- A joint between two flat links whose pins stand at right angles, in a claw's finger drive.
- Datum: the upright pin's axis, at the middle height of the first link. The level pin crosses 8.5 mm further on, at the same height.
- First link: level, 4 mm thick. Second link: upright, 3 mm thick. Both have eyes of 3.2 mm radius.
- Pins: 2.96 mm steel. The distance from head to far side is 9 mm. Heads are 5 mm across; the clips at the far ends are 6 mm. The upright pin ends 6.75 mm below the datum.
- It slides 12.5 mm between two PA12 ribs 9.4 mm apart. Their tops lie 4.1 mm below the datum and the floor between them 7.1 mm.
- At the inner end of the slide: the drive disc, 10 mm in radius, lies 2.3 to 6.3 mm above the datum. Its axis is 11.7 mm behind the datum and 9 mm toward the level pin's head.
- At the outer end: the finger's near flank leans outward by 32° from upright. At 4.5 mm below the datum it is 11.5 mm ahead of it.
- Load: 120 N along the slide, 360 N if the drive stalls; about 10 N sideways.
- The pins are greased (PTFE grease). There is dust. 18 a year.

Two crossed slots and a guide under one of them make an awkward block to mill but an easy one to print. I use sintered PA12, with its length in the layers. The ribs are PA12 too, a pair that wears when dry, so they must get the pins' grease as well. With that and only 10 N sideways it slides well enough. Both pin holes are reamed to 3 mm.

The block is 9 mm square and 16.5 mm long. One end has a level slot of 4.3 mm, the other an upright slot of 3.3 mm. Between them the force runs through four corner columns of about 27 mm² together, so 360 N gives 13 MPa. Under the upright pin, the prongs bear on 4.7 x 3 mm. That is 8.5 MPa at 120 N and 26 MPa at stall.

The block alone would reach only 0.4 mm between the ribs. Two runners under it, 1.5 mm high, make that 1.9 mm. They are 6.6 mm apart, so the pin's clip fits between them.

Square corners would cut 1.1 mm into the drive disc and 0.8 mm into the finger. I round the inner corners above the datum and the outer end's upper and lower edges to 3.9 mm, which leaves gaps of 0.4 and 0.6 mm.

CAD program (build123d, mm):

```python
"""The joint, here called link 2. The brief's first link is link 1 here, and its second link is link 3."""

from build123d import *

LEAD_IN, FINE_LEAD_IN = 0.5, 0.3
LINK1_T = 4
LINK2_L, LINK2_W, LINK2_END, LINK2_R, SLOT_DEEP, SLOT_PLAY = 8.5, 9, 4, 3.9, 3.7, 0.3
LINK3_T = 3
RUNNER_T, RUNNER_H = 1.2, 1.5  # the runners under link 2, which slide between the guide's ribs
PIN_D = 3
UP = (Align.CENTER, Align.CENTER, Align.MIN)


def bore(at, along, d, depth):
    with Locations(Plane(at, z_dir=along)):
        Cylinder(d / 2, depth, align=UP, mode=Mode.SUBTRACT)


def countersink(at, along, d, head):
    with Locations(Plane(at, z_dir=along)):
        Cone(head / 2, d / 2, (head - d) / 2, align=UP, mode=Mode.SUBTRACT)


def seat(at, along, d, depth, lead_in=LEAD_IN):
    """A bore with a lead-in."""
    bore(at, along, d, depth)
    countersink(at, along, d, d + 2 * lead_in)


def flared_slot(mouth, width, depth, length, lead_in):
    """A slot with a lead-in. It runs along the x of the plane of its mouth, and goes in along that plane's z."""
    half = width / 2
    with BuildSketch(Plane(mouth.location * Plane.YZ.location), mode=Mode.PRIVATE) as section:
        Polygon((-half - lead_in, 0), (half + lead_in, 0), (half, lead_in), (half, depth), (-half, depth), (-half, lead_in), align=None)
    extrude(section.sketch, amount=length / 2, both=True, mode=Mode.SUBTRACT)


def block(xs, ys, zs, mode=Mode.ADD):
    with Locations((min(xs), min(ys), min(zs))):
        Box(*(abs(b - a) for a, b in (xs, ys, zs)), align=Align.MIN, mode=mode)


def link_pin_seats():
    """Where the heads of the upright and of the level pin sit on link 2."""
    return Plane((0, 0, LINK2_W / 2), x_dir=(-1, 0, 0), z_dir=(0, 0, 1)), Plane((LINK2_L, -LINK2_W / 2, 0), x_dir=(0, 0, 1), z_dir=(0, -1, 0))


with BuildPart() as link:
    block((-LINK2_END, LINK2_L + LINK2_END), (-LINK2_W / 2, LINK2_W / 2), (-LINK2_W / 2, LINK2_W / 2))
    fillet(link.edges().filter_by(Axis.Z).group_by(Axis.X)[0], LINK2_R)
    fillet(link.edges().filter_by(Axis.Y).group_by(Axis.X)[-1], LINK2_R)
    block((-LINK2_END, LINK2_END), (-LINK2_W / 2, LINK2_W / 2), (-LINK2_W / 2 - RUNNER_H, 0))
    block((-LINK2_END, LINK2_END), (RUNNER_T - LINK2_W / 2, LINK2_W / 2 - RUNNER_T), (-LINK2_W / 2 - RUNNER_H, -LINK2_W / 2), Mode.SUBTRACT)
    for pin, end, thickness in zip(link_pin_seats(), (-1, 1), (LINK1_T, LINK3_T)):
        mouth = Plane((pin.origin.X + end * LINK2_END, 0, 0), x_dir=pin.z_dir.cross(Vector(1, 0, 0)), z_dir=(-end, 0, 0))
        flared_slot(mouth, thickness + SLOT_PLAY, LINK2_END + SLOT_DEEP, LINK2_W, LEAD_IN)
        seat(pin.origin, -pin.z_dir, PIN_D, LINK2_W, FINE_LEAD_IN)

result = link.part
```
